A live M2.5 terminal screw passes through the metal arm of a hand tool, and the arm is the other pole. Your part keeps the screw off the arm from the inner side. The arm is 4.5 mm thick with a 5 mm hole.

On the inner side the screw has a head 8 mm across, which presses on your part. On the outer side a separate flat insulator, 1 mm thick, lies on the arm under a washer and nut. Tightening the nut has to clamp everything solidly, whatever the arm's exact thickness. A tug on the cord loads the screw with 20 N sideways, up to 9.5 mm outside the arm. The supply is 6 V, and the tool vibrates. 300 a year.

A shoulder washer does this in one piece: the flange insulates the head and the spigot centres the screw. I turn it from phenolic laminate rod, which doesn't creep under a clamped screw as soft plastics do.

The spigot is 4.9 mm across for the 5 mm hole, with a 2.7 mm bore, so its wall is 1.1 mm. It is 3.5 mm long in a 4.5 mm arm. The missing millimetre means that it can't reach the outer insulator, and the nut's force always goes through the flange. Over that last millimetre the centred screw has 1.25 mm of air round it.

The flange is 1 mm thick and 10 mm across, 1 mm beyond the head all round. The head covers most of it, so it is squeezed rather than bent.

The model, in FreeCAD:

```python
"""Terminal bush."""

import FreeCAD as App
import Part
from FreeCAD import Vector

CLEAR = {2.5: 2.7, 3: 3.2, 4: 4.3}
STUD_M = 2.5
BUSH_T = 1
TERMINAL_BUSH_D = 10
TERMINAL_BUSH_L = 3.5
BUSH_HOLE = 5
BUSH_PLAY = 0.1
flange = TERMINAL_BUSH_D
m = STUD_M
spigot = TERMINAL_BUSH_L

body = Part.makeCylinder(flange / 2, BUSH_T).fuse(
    Part.makeCylinder((BUSH_HOLE - BUSH_PLAY) / 2, spigot, Vector(0, 0, -spigot))
)
bore = Part.makeCylinder(CLEAR[m] / 2, spigot + BUSH_T + 2, Vector(0, 0, -spigot - 1))

result = body.cut(bore).removeSplitter()
Part.show(result)
```
